Servo motor shaft, 20,000 a year. Places count from the motor's mounting face, negative toward the output.

- Output: 22 h6 from -55, 47 usable, open keyway for an 8 x 7 key, 36 long. It carries 28.65 N m at peak, 490 N sideways at -31.5, and 98 N axially.
- Oil seal, fitted by some users: runs on 28 mm, from -6 to 1.
- Front bearing 30 x 62 x 16 at 8.5 to 24.5, put on from the output end and held both ways, in front by a 30 x 1.5 circlip (DIN 471).
- Rotor sheets at 39 to 99, put on from the rear: bore 36, with a tab 4.9 wide and 1.5 high. A 3 mm balance ring, bore 35.98, lies at each end.
- Rear bearing 20 x 47 x 14 at 120 to 134. A 16 mm hole follows it.
- Encoder: 1:10 taper, 10 mm at 147 and 12 long, with an M4 centre screw.

Top speed is 3,000 rpm.

Everything slides on from one end or the other, so the diameters step down both ways from a single 39 mm collar. The collar stops the front bearing on one side and the first balance ring on the other. I turn the shaft from C45 bar, harden the seal's track by induction and grind it between centres.

- Forward: 30 for the bearing, with the circlip's groove, then 28 for the seal and 22 for the output. An R1 blend eases the last step, where the side load gives 490 x 23.5 / 1,045 = 11 MPa.
- Rearward: 36.06 for the rotor, which makes its sheets 0.06 tight. Then a 26 neck that they pass freely, 20 for the bearing, a 14 stub and the taper with its M4 thread.

The keyway leaves 18 mm from its floor to the far side. Peak torque on a round core of that size gives 25 MPa. A slot 5 wide along the rotor seat takes the sheets' tabs, so torque doesn't depend on the press fit alone.

CAD program (build123d, mm):

```python
"""Shaft."""

import math
from build123d import *

LEAD_IN = 0.5
FRONT_BEARING, FRONT_BEARING_AT = (30, 62, 16), 8.5
REAR_BEARING, REAR_BEARING_AT = (20, 47, 14), 120
FRONT_BEARING_END = FRONT_BEARING_AT + FRONT_BEARING[2]
CLIP_GROOVE_D = 28.6
CLIP_SLOT = 1.6
CLIP_EDGE = 2.3
WAVE_AT = REAR_BEARING_AT + REAR_BEARING[2]
SHEET, SHEETS, CORE_AT = 0.5, 120, 39
CORE_LENGTH = SHEET * SHEETS
CORE_END = CORE_AT + CORE_LENGTH
BALANCE_THICK = 3
SEAT_D, SEAT_SHRINK = 36, 0.06
TAB_WIDE, TAB_DEEP, TAB_PLAY = 5, 1.5, 0.1
SHAFT_D, SHAFT_OUT, SHAFT_USABLE, SHOULDER_D, SHOULDER_R = 22, 55, 47, 28, 1
KEY_WIDE, KEY_DEEP, KEY_LONG = 8, 4, 36
CENTRE_D, CENTRE_MOUTH, CENTRE_DEEP = 2, 4.25, 4.5
JOURNAL_TIGHT = 0.012  # k5
COLLAR_D, NECK_D, STUB_D = 39, 26, 14
SEAT_AT, SEAT_END = CORE_AT - BALANCE_THICK, CORE_END + BALANCE_THICK + 1
TAPER_D, TAPER_AT, TAPER_LONG, TAPER = 10, 147, 12, 1 / 10
SHAFT_END = TAPER_AT + TAPER_LONG
END_THREAD, END_DRILL = 8.5, 10.5


def profile(points):
    """A closed outline on XZ, mostly the half section of a round piece: (radius, z), or (radius, z, fillet)."""
    with BuildSketch(Plane.XZ) as sketch:
        Polygon(*[p[:2] for p in points], align=None)
        for *corner, r in (p for p in points if len(p) > 2):
            fillet(sketch.vertices().sort_by_distance((*corner, 0))[0], r)
    return sketch.sketch


JOURNAL_AT = FRONT_BEARING_AT - CLIP_SLOT - CLIP_EDGE
SHAFT_FRONT = [(SHAFT_D, -SHAFT_OUT, SHAFT_USABLE - SHAFT_OUT), (SHOULDER_D, SHAFT_USABLE - SHAFT_OUT, JOURNAL_AT), (FRONT_BEARING[0] + JOURNAL_TIGHT, JOURNAL_AT, FRONT_BEARING_END)]
SHAFT_REAR = [(STUB_D, TAPER_AT, WAVE_AT + 1), (REAR_BEARING[0] + JOURNAL_TIGHT, WAVE_AT + 1, REAR_BEARING_AT), (NECK_D, REAR_BEARING_AT, SEAT_END), (SEAT_D + SEAT_SHRINK, SEAT_END, SEAT_AT)]
TAPER_LINE = [((TAPER_D - TAPER * TAPER_LONG) / 2, SHAFT_END), (TAPER_D / 2, TAPER_AT)]


def stepped(steps):
    """The outline of shaft steps from an end inward, each with its lead-in chamfer."""
    return [point for d, start, end in steps for point in ((d / 2 - LEAD_IN, start), (d / 2, start + math.copysign(LEAD_IN, end - start)), (d / 2, end))]


centre = (CENTRE_MOUTH - CENTRE_D) / 2 / math.tan(math.radians(30))
with BuildPart() as shaft:
    revolve(profile([
        (0, CENTRE_DEEP - SHAFT_OUT), (CENTRE_D / 2, CENTRE_DEEP - SHAFT_OUT), (CENTRE_D / 2, centre - SHAFT_OUT), (CENTRE_MOUTH / 2, -SHAFT_OUT),
        *stepped(SHAFT_FRONT), (COLLAR_D / 2, FRONT_BEARING_END), (COLLAR_D / 2, SEAT_AT), *stepped(SHAFT_REAR)[::-1], *TAPER_LINE[::-1], (0, SHAFT_END),
    ]), Axis.Z)
    fillet(shaft.edges().filter_by(GeomType.CIRCLE).filter_by(lambda edge: abs(edge.radius - SHAFT_D / 2) < 0.01).sort_by(Axis.Z)[-1], SHOULDER_R)
    with BuildSketch(Plane.XY.offset(FRONT_BEARING_AT - CLIP_SLOT)):
        Circle(COLLAR_D / 2)
        Circle(CLIP_GROOVE_D / 2, mode=Mode.SUBTRACT)
    extrude(amount=CLIP_SLOT, mode=Mode.SUBTRACT)
    with BuildSketch(Plane(origin=(KEY_DEEP - SHAFT_D / 2, 0, -SHAFT_OUT), x_dir=(0, 0, 1), z_dir=(-1, 0, 0))):
        SlotOverall(2 * KEY_LONG, KEY_WIDE)
    extrude(amount=KEY_DEEP + 1, mode=Mode.SUBTRACT)
    with BuildSketch(Plane(origin=(TAB_DEEP + TAB_PLAY - SEAT_D / 2, 0, SEAT_END), x_dir=(0, 0, 1), z_dir=(-1, 0, 0))):  # for the rotor sheets' tabs
        SlotCenterToCenter(2 * (SEAT_END - CORE_AT), TAB_WIDE)
    extrude(amount=TAB_DEEP + 1, mode=Mode.SUBTRACT)
    with Locations((0, 0, SHAFT_END)):
        CounterSinkHole(4 / 2, 5 / 2, END_THREAD, counter_sink_angle=60)
        Hole(3.3 / 2, END_DRILL)

result = shaft.part
```
